- 3,000 a year, two to a gripper. Each is the fixed outer track of one jaw's roller guide.
- Datum: middle of the face toward the jaw, on the rollers' line; Y points into the wall behind.
- It lies in a slot of an aluminium head: back at y = 3, height 6.03 mm about the rollers' line, straight for 43.2 mm.
- M2 set screws press from above at x = -15, 0 and 15, y = 1.8. The middle one can reach 0.8 mm lower than the others.
- The jaw's slide faces it across 0.5 mm. Crossed rollers, 2 mm, run between: eight at 4 mm pitch, the row's middle travelling from x = -3.25 to 3.25, with 0.75 mm of creep allowed at each end.
- Rollers are preloaded by 0.003 mm, though slots vary by more than that.
- A side load on the jaw pushes up to 433 N outward.

The preload is finer than the slot, so one surface has to be fitted. I make that the rail's plain back: the lane is gauged and the back ground to suit. It is 100Cr6, milled soft, hardened through and ground. No threads are needed, so nothing has to stay soft.

It measures 43 x 3 x 6 mm. The 90 degree vee is 1.16 mm deep, plus a slit at the root where the wheel runs out. About 1.7 mm of steel is left behind it, which is enough because the wall backs the rail over its length.

A notch 2.2 mm wide and 0.8 deep in the top edge takes the middle set screw and fixes the rail lengthwise. The back's long edges have 0.3 mm chamfers to clear the slot's corners. Holes of 1.55 mm at x = ±19.75 take 1.5 mm pins that close the raceway and limit the cage's creep.

CAD program (OpenSCAD, mm):

```openscad
// Side rail.

$fn = 96;
eps = 0.01;

LEAD_IN = 0.3;
ROLLER_D = 2;
ROLLER_PITCH = 4;
ROLLERS = 8;
ROLLER_GAP = 0.5;
VEE = ROLLER_D / sqrt(2) - ROLLER_GAP / 2;
VEE_SLIT = 0.5;
VEE_RELIEF = 0.15;  // run-out for the grinding wheel
RAIL_L = 43;
SIDE_RAIL_T = 3;
SIDE_RAIL_H = 6;
LOCK_NOTCH_W = 2.2;
LOCK_NOTCH = 0.8;
// a pin closes each end of each fixed raceway, and lets a cage creep so far
ROLLER_STOP_D = 1.5;
ROLLER_STOP_HOLE = 1.55;
CREEP = 0.75;
OPENING = 26;
STROKE = OPENING / 2;
CAGE_X = STROKE / 4;  // a cage runs half the stroke, about the middle of the rails
RACEWAY_L = 2 * (CAGE_X + CREEP) + (ROLLERS - 1) * ROLLER_PITCH + ROLLER_D;
ROLLER_STOPS = RACEWAY_L + ROLLER_STOP_D;

// Two places, a pitch apart about the middle.
function pair(pitch) = [-pitch / 2, pitch / 2];

// Section of a 90 degree raceway, with a slit at its root.
module vee_groove() {
    polygon([
        [-eps, VEE + eps],
        [VEE - VEE_SLIT / 2, VEE_SLIT / 2],
        [VEE + VEE_RELIEF, VEE_SLIT / 2],
        [VEE + VEE_RELIEF, -VEE_SLIT / 2],
        [VEE - VEE_SLIT / 2, -VEE_SLIT / 2],
        [-eps, -VEE - eps]
    ]);
}

// Section of the rail, with y across and z up.
module rail_section() {
    difference() {
        polygon([
            [0, -SIDE_RAIL_H / 2],
            [SIDE_RAIL_T - LEAD_IN, -SIDE_RAIL_H / 2],
            [SIDE_RAIL_T, -SIDE_RAIL_H / 2 + LEAD_IN],
            [SIDE_RAIL_T, SIDE_RAIL_H / 2 - LEAD_IN],
            [SIDE_RAIL_T - LEAD_IN, SIDE_RAIL_H / 2],
            [0, SIDE_RAIL_H / 2]
        ]);
        vee_groove();
    }
}

module rail() {
    difference() {
        rotate([90, 0, 90])
            linear_extrude(height = RAIL_L, center = true)
                rail_section();

        for (x = pair(ROLLER_STOPS))
            translate([x, -eps, 0])
                rotate([-90, 0, 0])
                    cylinder(d = ROLLER_STOP_HOLE, h = SIDE_RAIL_T + 2 * eps);

        // the middle lock screw stands in this notch, and locates the rail lengthwise
        translate([-LOCK_NOTCH_W / 2, -eps, SIDE_RAIL_H / 2 - LOCK_NOTCH])
            cube([LOCK_NOTCH_W, SIDE_RAIL_T + 2 * eps, LOCK_NOTCH + eps]);
    }
}

rail();
```
